- 1,000 a year, for the idler end of a benchtop rotator.
- It is the bearing for a turning steel spindle and also slides along the axis, pushed by a spring.
- Datum: its own front face in the running position; distances run backward.
- Spindle: 5.9 mm across, enters 3.5 mm and pushes on the bush with its end. It turns at up to 70 rpm and must be able to tilt 4 degrees as it is lifted out.
- Housing: anodised aluminium, 12.5 mm bore. In front, a lip with a 10.4 mm mouth, its rear face at 3 mm. This must stop the bush after 1.5 mm of forward travel.
- Spring: 9.2 mm outside, front end at 5 mm, 10 to 24.5 N.
- The bush moves back up to 7 mm; the cap's floor lies at 19 mm.
- Radial load 9 N. No lubrication; ethanol wiped nearby.

A dry bearing that also slides suggests acetal, which runs on steel and on anodised aluminium without grease. Pressure is only 9 / (5.9 x 3.5) = 0.44 MPa. It is turned from bar.

The socket is 6.2 mm across and 3.5 mm deep. Its 0.3 mm of play over that depth allows nearly 5 degrees of tilt, enough to lift the spindle out. A 1.5 mm floor takes the spindle's thrust on one side and the spring on the other.

The nose is 10 mm across and 4.5 mm long, so the shoulder meets the lip after 1.5 mm. Behind it the bush is 12.3 mm across for 6 mm, which guides it in the bore. A 9.6 mm rear bore keeps the spring central and leaves a 1.35 mm wall. At 10.5 mm overall, the bush stays 1.5 mm short of the cap at full travel. Chamfers of 0.5 mm lead the spindle in and ease the nose.

CAD program (CadQuery, mm):

```python
"""Idler bush."""

import cadquery as cq

CHAMFER = 0.5
NOSE_D, NOSE_L, BUSH_D, BUSH_L, SOCKET_D, SOCKET_L = 10, 4.5, 12.3, 10.5, 6.2, 3.5
BUSH_FLOOR, BUSH_BORE = 1.5, 9.6

bush = (
    cq.Workplane("XY")
    .circle(NOSE_D / 2)
    .extrude(NOSE_L)
    .faces(">Z")
    .workplane()
    .circle(BUSH_D / 2)
    .extrude(BUSH_L - NOSE_L)
    .faces("<Z")
    .workplane()
    .hole(SOCKET_D, SOCKET_L)
    .faces(">Z")
    .workplane()
    .hole(BUSH_BORE, BUSH_L - SOCKET_L - BUSH_FLOOR)
    .faces("<Z")
    .edges()
    .chamfer(CHAMFER)
)

result = bush
```
